A 15-way D-sub plug on the front of an instrument needs covering until the customer connects a cable. The cover is pushed on by hand at our bench, must stay on in transit, and is pulled off with the fingers.

The plug's steel shell is D-shaped, 26.1 × 9.2 mm outside, with 10° flanks and 3 mm corners. It stands 3.9 mm out of a flat face plate, and its pins end 0.6 mm below its rim. Beside it, 16.66 mm either way from its centre, are two hexagonal jack posts, 4.76 mm across flats with a flat towards the shell, which stand 4 mm above the plate. They stay in place.

Nothing may scratch the shell or touch the pins. There is one plug on each instrument and we build 3,000 a year.

LDPE is soft enough to grip a steel shell without marking it, and it moulds cheaply. The cap follows the D shape with 0.15 mm clearance at the mouth, so the fit doesn't depend on the whole outline. Six small ribs do the gripping, three on each long side. Each starts flush with the shell, and after a 0.8 mm lead-in presses 0.3 mm against it. That leaves about 3 mm of grip on the 3.9 mm shell.

The wall is about 0.9 mm at the mouth, because the jack posts stand close to both ends. To pull it off there is a lip round the top, about 0.5 mm proud. It starts 6.7 mm above the face plate, over the 4 mm posts; lower down it would run into them. The same depth keeps the cap's roof 2.8 mm above the shell's rim, well clear of the pins.

The model, in CadQuery:

```python
"""Dust cap."""

import math

import cadquery as cq

PLAY, EDGE = 0.1, 0.3
SHELL = (26.1, 9.2, 3)
CAP_WALL, CAP_H, CAP_SIDE, CAP_LIP = 1.3, 8, 1, 1.6
RIB_PITCH, RIB_R, RIB_LEAD = 7, (0.3, 0.6), 0.8  # grip ribs in the dust cap


def d_shape(grow, z=0):
    """The plug's shell with its 10 degree flanks, grown all round."""
    w, h, r = SHELL
    x, y = w / 2 - r, h / 2 - r
    x_low = x - 2 * y / math.tan(math.radians(80))
    return (
        cq.Workplane("XY", origin=(0, 0, z))
        .polyline([(-x_low, -y), (x_low, -y), (x, y), (-x, y)])
        .close()
        .offset2D(r + grow)
    )


depth = CAP_H - CAP_WALL
body = d_shape(CAP_SIDE).extrude(depth, taper=-1)
body = body.cut(d_shape(1.5 * PLAY).extrude(depth, taper=0.6))

rib = (
    cq.Workplane("XZ")
    .polyline([(0, 0), (RIB_R[0], 0), (RIB_R[1], RIB_LEAD), (RIB_R[1], depth), (0, depth)])
    .close()
    .revolve(360, (0, 0), (0, 1))
    .val()
)
ribs = (
    cq.Workplane("XY")
    .rarray(RIB_PITCH, SHELL[1] + 2 * RIB_R[0], 3, 2)  # past its lead-in each rib presses 0.3 along the shell
    .eachpoint(lambda loc: rib.moved(loc))
)
body = body.union(ribs)

# the top stands out as a lip to pull by
body = body.union(d_shape(CAP_LIP, depth).extrude(CAP_WALL, taper=1))
result = body.faces(">Z").edges().fillet(EDGE)
```
